- The inner end of a quadcopter's carbon arm is gripped by a slit clamp. Support the thin tube from inside, and keep its cut edge off the wires.
- Tube: 35 mm outside, 33 mm inside. Datum: its end face.
- The clamp's band lies between 3 and 12.6 mm from that face, as the clamp stands at 6° to the tube.
- Clamp bore: 35.06 mm. The tube's end is pushed through it with this part already fitted.
- Clamp screw pull: about 1,000 N. The arm adds 240 N at full thrust.
- Two 4 mm wires and one 2.5 mm lead pass through and bend away just beyond the end.
- It stays in the tube for good.
- Dry, 0 to 40 °C; 80 a year.

A plain ring does both jobs. I turn it from nylon tube, which is light and kind to wire insulation.

The body is 32.8 mm across, leaving 0.1 mm all round for glue, so the bond fills the gap and passes the clamp's squeeze to the ring. It reaches 13 mm into the tube, past the far edge of the clamp's band. Only the last millimetre tapers, to lead it in. On one side of the tube the band overlaps that taper by 0.6 mm, which is little in a band 6 mm wide.

The bore is 28.5 mm. That leaves a wall of 2.15 mm behind the 1 mm carbon, and ample room for three leads.

A 1.5 mm flange covers the tube's cut edge. It is 34.5 mm across, less than the tube, because it has to pass through the clamp. The glue gap lets the ring sit 0.1 mm off centre: a flange as wide as the tube would then measure 35.1 mm together with it, 0.04 mm more than the clamp's bore, and could jam there. At 34.5 mm it stays at least 0.15 mm inside the tube's outline, and still covers the inner three quarters of the carbon's edge, where the wires bend. Its outer edge is chamfered by 0.8 mm to find the bore, and the inner edge by the same amount where the wires bend over it.

The part in CadQuery (millimetres):

```python
"""Tube plug. Keeps the inner clamp from crushing the tube, and the tube's edge from the wires."""

import cadquery as cq

TUBE_D = 35
TUBE_WALL = 1
PLUG_BORE, PLUG_L, PLUG_FLANGE = 28.5, 13, 1.5
PLUG_FLANGE_D = 34.5  # within the tube's outline even when the plug is glued in off centre
PLUG_FIT = TUBE_D - 2 * TUBE_WALL - 0.2  # glued

inside, fit, rim = PLUG_BORE / 2, PLUG_FIT / 2, PLUG_FLANGE_D / 2
plug = (
    cq.Workplane("XZ")
    .polyline([
        (inside + 0.8, -PLUG_FLANGE), (rim - 0.8, -PLUG_FLANGE), (rim, 0.8 - PLUG_FLANGE), (rim, 0), (fit, 0),
        (fit, PLUG_L - 1), (fit - 0.5, PLUG_L), (inside + 0.4, PLUG_L), (inside, PLUG_L - 0.4), (inside, 0.8 - PLUG_FLANGE),
    ])
    .close()
    .revolve(360, (0, 0, 0), (0, 1, 0))
)

result = plug
```
